The lower half of a server drive's case holds the board, screws into a carrier and sheds heat (14 W for the whole drive) to 35 °C air flowing at 2.5 m/s toward the plug; 500,000 a year. In mm from plug tips, centreline and underside (x, y, z), M3 carrier screws enter 2.5 deep at (14/90.6, ±30.86, 0), or 3 deep from the 69.85-wide sides at z 3; the board spans z 6.2–7.8, with M2 screws at (12/88.6, ±26.3) and 2.1-wide locating holes at (16.3, ±29.3), and passes on 60 N of plugging force. The lid (99.9 x 69.5 from x 0.3, 0.8 lip) meets it at z 7 and at six M2 screws (5.8/50.25/94.7, ±29.25, 10); the 42.73-wide plug reaches x 7.3 around y 4.8; heat pads press at z 3.4 under a 23-square controller at (28, 4.8), 3.8 under memory, 1.7 under capacitors (58–85, ±26.3).

Half a million a year pays for a die, so the base is cast in aluminium A380, which also conducts heat well. Only the 18 threaded holes are machined, each square to one of four sides.

The inside follows the pads: a floor at 3.8 mm, a well at 3.4 mm for the controller and deep bays for the capacitors. Outside, a 2 mm relief leaves 1.4 mm of metal at the thinnest, under the controller. Twelve fins and 8 × 22 studs stand in it at 3 mm pitch across the drive, with 17° flanks that release from the die.

Two cast pins, 2 mm thick, locate the board. The one nearer the plug's middle takes at most 35 of the 60 N, about 1 mm above its root, and bends at 35 / 0.785 = 45 MPa. The notch ends at x 7.55, 0.25 mm clear of the plug, so the push goes through the board instead.

Six bosses rise to z 10 to take the lid's screw force directly. A rebate inside the rim receives its lip.

The part in build123d (millimetres):

```python
"""Base."""

from math import copysign, radians, tan
from build123d import *

LENGTH = 100.2
WIDTH = 69.85
HOLE_X, HOLE_Y, SIDE_HOLE_Z = (14, 90.6), 30.86, 3
M3, M3_LEAD_IN = 3, 3.5
BOTTOM_THREAD, SIDE_THREAD = 4, 5.6  # to the tap's tip, whose lead is two pitches; the holes cross
CASE_START, CASE_W, CORNER_R, SEAM_Z = 0.3, 69.5, 3.5, 7
CASE_L, CASE_X = LENGTH - CASE_START, (LENGTH + CASE_START) / 2
BASE_DRAFT, BASE_EDGE_R = 3, 1
SIDE_PAD_L, SIDE_PAD_W, SIDE_PAD_DRAFT, SIDE_PAD_BEVEL = 8, 3, 1, (1.4, 0.6)
NOTCH_L, NOTCH_W, NOTCH_R, NOTCH_DRAFT = 7.55, 43.3, 1.3, 2
WALL = 2.3
BASE_SKIN = 1.7
SKIRT = 1.05
LEDGE_Z = 6
INNER_R, FLOOR_R = 1.2, 0.8
INNER_DRAFT = 4
HOLE_DRAFT = 3
PLUG_BAY_END = 11.5
CAN_BAY_W = 11.5
WELL_W = 25
BLOCK_W, POST_W, BLOCK_Y = 8.6, 6.6, 26.9
BOSS_D = 4.2
BOSS_Z = 10
SEAT_W, SEAT_SHIFT, SEAT_Y = 4.6, 2, 26.3
PIN_D, PIN_X, PIN_Y, PIN_DRAFT = 2, 16.3, 29.3, 2
RELIEF, FLANK, PITCH = 2, 17, 3
SPREAD = RELIEF * tan(radians(FLANK))
CREST_R, ROOT_R = 0.2, 0.3
FIELD_START, FIELD_END, LAND_Y, LAND_R = 19.8, 55.1, 18.9, 1.5
GROOVES, GROOVE_W, GROOVE_START, RAMP_END = 17, 2, 12, 15.3
STUD_COLUMNS, STUD_ROWS, STUD_X, STUD_PITCH = 8, 22, 23, 4.15
STUD_L, STUD_W, STUD_R, EDGE_STUD_FLARE = 2, 1, 0.3, 1.3
FINS, FIN_END, FIN_TAIL = 12, 95, 2.9
PANEL_X, PANEL_Y, PANEL_STEP = (56.3, 97.5), (20.1, 32.2), (86.4, 26.7)
PANEL_R, RECESS = 1.2, 0.2
M2 = 2
SCREW_INSET = 5.5
SCREW_THREAD = 5
SCREW_X, SCREW_Y = (CASE_START + SCREW_INSET, CASE_X, LENGTH - SCREW_INSET), CASE_W / 2 - SCREW_INSET
SEAT_THREAD = 3.9
PLUG_Y = 4.8
BOARD_Z = 6.2
BOARD_T = 1.6
BOARD_TOP = BOARD_Z + BOARD_T
PIN_HOLE, PIN_SLOT = 2.1, 2.7
CONTROLLER = (23, 23, 1.7)
CONTROLLER_AT = (28, PLUG_Y)
FLASH = (12, 18, 1.3)
CAN_L = 20
CAN_OVER = 2
VENT_ROOM = 2
LEAD_ROOM = 3
CAN_X = 71
CAN_BAY_L = LEAD_ROOM + CAN_L + CAN_OVER + VENT_ROOM
CAN_BAY_X = CAN_X - CAN_L / 2 - LEAD_ROOM + CAN_BAY_L / 2
PAD_T = 1.5
SQUEEZE = 0.4
PAD_GAP = PAD_T - SQUEEZE
WELL_Z, FLOOR_Z = BOARD_Z - CONTROLLER[2] - PAD_GAP, BOARD_Z - FLASH[2] - PAD_GAP


def spaced(count, pitch, middle=0):
    return [middle + (n - (count - 1) / 2) * pitch for n in range(count)]


SIDES = (-1, 1)
ON_FLOOR = (Align.CENTER, Align.CENTER, Align.MIN)
HANGING = (Align.CENTER, Align.CENTER, Align.MAX)
FROM_START = (Align.MIN, Align.CENTER)
BOTTOM_HOLES = [(x, side * HOLE_Y) for x in HOLE_X for side in SIDES]
SCREWS = [(x, side * SCREW_Y) for x in SCREW_X for side in SIDES]
SEATS = [(x - SEAT_SHIFT, side * SEAT_Y) for x in HOLE_X for side in SIDES]
M2_HOLES = ((SCREWS, BOSS_Z, SCREW_THREAD), (SEATS, BOARD_Z, SEAT_THREAD))
PINS = {(PIN_X, -PIN_Y): (PIN_HOLE, PIN_SLOT), (PIN_X, PIN_Y): (PIN_HOLE, PIN_HOLE)}  # with the board's slot and hole


def level(z):
    return Plane.XY.offset(z)


def edges_at(builder, z):
    return builder.edges().filter_by(Plane.XY).filter_by_position(Axis.Z, z - 0.01, z + 0.01)


def drafted(plan, height, angle):
    """Each face of a plan, extruded up (+) or down (-) with draft."""
    solids = []
    for face in plan.faces():
        with BuildPart() as part:
            extrude(face, height, dir=(0, 0, 1))
            draft(part.faces() - part.faces().filter_by(Plane.XY), Plane(face.center(), z_dir=(0, 0, height)), angle)
        solids.append(part.part)
    return solids


def outline(z, inset=0):
    with BuildSketch(level(z)) as plan:
        with Locations((CASE_X, 0)):
            RectangleRounded(CASE_L - 2 * inset, CASE_W - 2 * inset, CORNER_R - inset)
    return plan.sketch


def room(z, blocks):
    """The plan inside the walls. Each block (x, width, y) stands in from both side walls as far as y."""
    with BuildSketch(level(z)) as plan:
        with Locations((CASE_X, 0)):
            Rectangle(CASE_L - 2 * WALL, CASE_W - 2 * WALL)
        for x, width, y in blocks:
            with Locations([(x, side * CASE_W / 2) for side in SIDES]):
                Rectangle(width, CASE_W - 2 * y, mode=Mode.SUBTRACT)
        fillet(plan.vertices(), INNER_R)
    return plan.sketch


def stud(length=STUD_L, tail=0, flare=0):
    """A tapered stud or fin with its root blend; tail and flare draw its foot out in x and y."""
    root_z = RELIEF + 0.01  # the blend runs out just inside the floor
    size = (length + 2 * SPREAD + tail, STUD_W + 2 * SPREAD + abs(flare))
    with BuildSketch(level(root_z)) as foot, Locations((tail / 2, flare / 2)):
        RectangleRounded(*size, STUD_R + SPREAD)
    with BuildPart() as part:
        if tail or flare:
            with BuildSketch() as crest:
                RectangleRounded(length, STUD_W, STUD_R)
            loft([crest.sketch, foot.sketch], ruled=True)
        else:
            add(drafted(foot.sketch, -root_z, FLANK))
        with Locations((tail / 2, flare / 2, root_z)):
            Box(size[0] + 2 * ROOT_R, size[1] + 2 * ROOT_R, ROOT_R, align=ON_FLOOR)
        fillet(part.faces().filter_by(Plane.XY).sort_by(Axis.Z)[1].inner_wires()[0].edges(), ROOT_R)
        fillet(edges_at(part, 0), CREST_R)
    return part.part


def studs_and_fins():
    plain, fin = stud(), stud(FIN_END - FIELD_END, tail=FIN_TAIL)
    outer = {side: stud(flare=side * EDGE_STUD_FLARE) for side in SIDES}
    rows = [outer[-1], *[plain] * (STUD_ROWS - 2), outer[1]]
    studs = [Pos(STUD_X + column * STUD_PITCH, y) * shape
             for column in range(STUD_COLUMNS) for y, shape in zip(spaced(STUD_ROWS, PITCH), rows)]
    return studs + [Pos((FIELD_END + FIN_END) / 2, y) * fin for y in spaced(FINS, PITCH)]


def base_inside():
    """Floor, well for the controller, bays for plug and cans, rebate for the cover's lip, and the plug's notch."""
    seat_y = SEAT_Y - SEAT_W / 2
    blocks = [(x, POST_W if x == CASE_X else BLOCK_W, BLOCK_Y) for x in SCREW_X + HOLE_X]
    plan = room(LEDGE_Z, blocks + [(x - SEAT_SHIFT, SEAT_W, seat_y) for x in HOLE_X])
    with BuildSketch(level(LEDGE_Z)) as bays:
        with Locations((CASE_START + WALL, 0)):
            RectangleRounded(PLUG_BAY_END - CASE_START - WALL, 2 * seat_y, INNER_R, align=FROM_START)
        with Locations([(CAN_BAY_X, side * (CASE_W / 2 - WALL - CAN_BAY_W / 2)) for side in SIDES]):
            RectangleRounded(CAN_BAY_L, CAN_BAY_W, INNER_R)
    with BuildSketch(level(LEDGE_Z)) as well, Locations(CONTROLLER_AT):
        RectangleRounded(WELL_W, WELL_W, INNER_R)
    with BuildSketch() as notch, Locations((0, PLUG_Y)):
        RectangleRounded(2 * NOTCH_L, NOTCH_W, NOTCH_R)
    with BuildPart() as inside:
        for face, z in ((plan, FLOOR_Z), (well.sketch, WELL_Z), (bays.sketch, BASE_SKIN)):
            with BuildPart() as pocket:
                add(drafted(face, z - LEDGE_Z, INNER_DRAFT))
                fillet(edges_at(pocket, z), FLOOR_R)
        add(drafted(outline(SEAM_Z, SKIRT), LEDGE_Z - SEAM_Z, INNER_DRAFT))
        add(drafted(notch.sketch, SEAM_Z, -NOTCH_DRAFT))
    return inside.part


def base_casting():
    over = 5  # the sunken floor runs out past the sides and the far end
    with BuildSketch() as floor:
        field_y, groove_y = CASE_W / 2 + over, (GROOVES - 1) * PITCH / 2 + GROOVE_W / 2
        half = [(RAMP_END, groove_y), (FIELD_START, groove_y), (FIELD_START, field_y), (FIELD_END, field_y),
                (FIELD_END, LAND_Y), (LENGTH + over, LAND_Y)]
        Polygon(*[(x, -y) for x, y in half], *half[::-1], align=None)
        fillet(floor.vertices().filter_by_position(Axis.X, FIELD_START, LENGTH + over), LAND_R)
        with Locations((GROOVE_START, 0)), GridLocations(0, PITCH, 1, GROOVES):
            RectangleRounded(RAMP_END + GROOVE_W - GROOVE_START, GROOVE_W, STUD_R + SPREAD, align=FROM_START)
        with GridLocations(0, PITCH, 1, GROOVES - 1):  # the ribs between the grooves
            RectangleRounded(2 * FIELD_START, PITCH - GROOVE_W, STUD_R, mode=Mode.SUBTRACT)
    with BuildPart() as base:
        with Locations((CASE_X, 0)):
            Box(CASE_L + 4 * over, CASE_W + 4 * over, SEAM_Z, align=ON_FLOOR)
        add(drafted(floor.sketch, RELIEF, FLANK), mode=Mode.SUBTRACT)
        fillet(edges_at(base, RELIEF), ROOT_R)
        fillet(base.faces().sort_by(Axis.Z)[0].inner_wires()[0].edges(), CREST_R)
        with BuildSketch(Plane.XZ):  # the ramp at the head of the grooves
            Polygon((GROOVE_START, CREST_R), (RAMP_END, RELIEF), (GROOVE_START, RELIEF), align=None)
        extrude(amount=GROOVES * PITCH / 2, both=True)
        with BuildPart(mode=Mode.INTERSECT) as shell:
            add(drafted(outline(SEAM_Z), -SEAM_Z, BASE_DRAFT))
            fillet(edges_at(shell, 0), BASE_EDGE_R)
        # Bevelled pads round the side holes
        for x, y in BOTTOM_HOLES:
            with BuildSketch(level(SEAM_Z), mode=Mode.PRIVATE) as plan, Locations((x, copysign(WIDTH - SIDE_PAD_W, y) / 2)):
                Rectangle(SIDE_PAD_L, SIDE_PAD_W)
            with BuildPart() as pad:
                add(drafted(plan.sketch, -SEAM_Z, SIDE_PAD_DRAFT))
                sole = pad.faces().sort_by(Axis.Z)[0]
                chamfer(sole.edges().sort_by(Axis((0, 0, 0), (0, y, 0)))[-1], *SIDE_PAD_BEVEL, reference=sole)
        # Panels in the two lands
        with BuildSketch(mode=Mode.PRIVATE) as panels:
            (x0, x1), (y0, y1), (step_x, step_y) = PANEL_X, PANEL_Y, PANEL_STEP
            Polygon((x0, y0), (x1, y0), (x1, step_y), (step_x, step_y), (step_x, y1), (x0, y1), align=None)
            fillet(panels.vertices(), PANEL_R)
            mirror(about=Plane.XZ)
        add(drafted(panels.sketch, RECESS, FLANK), mode=Mode.SUBTRACT)
        add(base_inside(), mode=Mode.SUBTRACT)
        # Bosses for the case screws, seats for the board's earth rings, and its two pins
        for places, top, _ in M2_HOLES:
            with Locations([(x, y, LEDGE_Z) for x, y in places]):
                Cone(BOSS_D / 2 + (top - LEDGE_Z) * tan(radians(HOLE_DRAFT)), BOSS_D / 2, top - LEDGE_Z, align=ON_FLOOR)
        with BuildPart() as pilots, Locations([(x, y, LEDGE_Z) for x, y in PINS]):
            Cone(PIN_D / 2, PIN_D / 2 - (BOARD_TOP - LEDGE_Z) * tan(radians(PIN_DRAFT)), BOARD_TOP - LEDGE_Z, align=ON_FLOOR)
            fillet(edges_at(pilots, BOARD_TOP), ROOT_R)
        add(studs_and_fins(), clean=False)
    return base.part


mouths = [(Location((x, y, 0)), BOTTOM_THREAD) for x, y in BOTTOM_HOLES]
mouths += [(Location((x, side * WIDTH / 2, SIDE_HOLE_Z), (side * 90, 0, 0)), SIDE_THREAD) for x in HOLE_X for side in SIDES]
with BuildPart() as holes:
    for mouth, depth in mouths:
        with Locations(mouth):
            Cylinder(M3 / 2, depth, align=ON_FLOOR)
            Cone(M3_LEAD_IN / 2, 0, M3_LEAD_IN / 2, align=ON_FLOOR)
    for places, top, depth in M2_HOLES:
        with Locations([(x, y, top) for x, y in places]):
            Cylinder(M2 / 2, depth, align=HANGING)
with BuildPart() as base:
    add(base_casting(), clean=False)
    add(holes.part, clean=False, mode=Mode.SUBTRACT)

result = base.part
```
